Please design a drip cover for a guide rail in a water tray. The rail is fixed to the side of a box beam 80 mm wide and 1,800 mm long. Take the middle of the beam's top face as datum. Guide blocks on the rail, their tops 28 mm below the datum, reach out to 84 mm, where a moving foot begins; a small ledge on that foot starts at 81 mm out, with its top 21 mm below the datum. A cross beam passes 8 mm above the datum. Nothing may touch the moving parts. M5 threads are ready in the top face, 24 mm either side of the centreline, at 358 and 860 mm each way from the middle. The cover carries no load apart from a hand resting on it. We need twelve a year.

The gaps leave room for thin sheet and little else. I use 1.5 mm 304, laser-cut and folded once. Lying on the beam, it reaches 82 mm out over the rail, which leaves 2 mm to the moving foot. There it turns down in a 20 mm lip, so that water drips off outside the rail instead of creeping back underneath. The lip ends 18.5 mm below the beam's top, 2.5 mm clear of the ledge.

On the other side the sheet runs 6 mm past the beam. The lip also stiffens the 42 mm overhang along its whole 1,800 mm. Eight 5.5 mm holes match the threads. Low button heads, 2.75 mm high, still pass under the cross beam with more than 3 mm to spare; ordinary cap heads would leave only 1.5 mm.

CAD program (CadQuery, mm):

```python
"""Way cover."""

import cadquery as cq

CLEARANCE = {3: 3.4, 4: 4.5, 5: 5.5, 6: 6.6, 8: 9, 10: 11}
WAY_L = 1800
WAY_COVER_X, WAY_LIP, WAY_COVER_HOLES, WAY_COVER_PAIR = (-46, 82), 20, (-860, -358, 358, 860), 48
SHEET_T = 1.5
SIDES = (-1, 1)

WAY_COVER_SCREWS = [(s * WAY_COVER_PAIR / 2, y) for s in SIDES for y in WAY_COVER_HOLES]


def make_way_cover():
    (inner, outer), top = WAY_COVER_X, SHEET_T
    bend = 2 * SHEET_T
    return (
        cq.Workplane("XZ")
        .moveTo(outer, top - WAY_LIP)
        .lineTo(outer, top - bend)
        .tangentArcPoint((outer - bend, top), relative=False)
        .lineTo(inner, top)
        .lineTo(inner, top - SHEET_T)
        .lineTo(outer - bend, top - SHEET_T)
        .tangentArcPoint((outer - SHEET_T, top - bend), relative=False)
        .lineTo(outer - SHEET_T, top - WAY_LIP)
        .close()
        .extrude(WAY_L / 2, both=True)
        .faces(">Z")
        .workplane(origin=(0, 0, top))
        .pushPoints(WAY_COVER_SCREWS)
        .hole(CLEARANCE[5])
    )


result = make_way_cover()
```
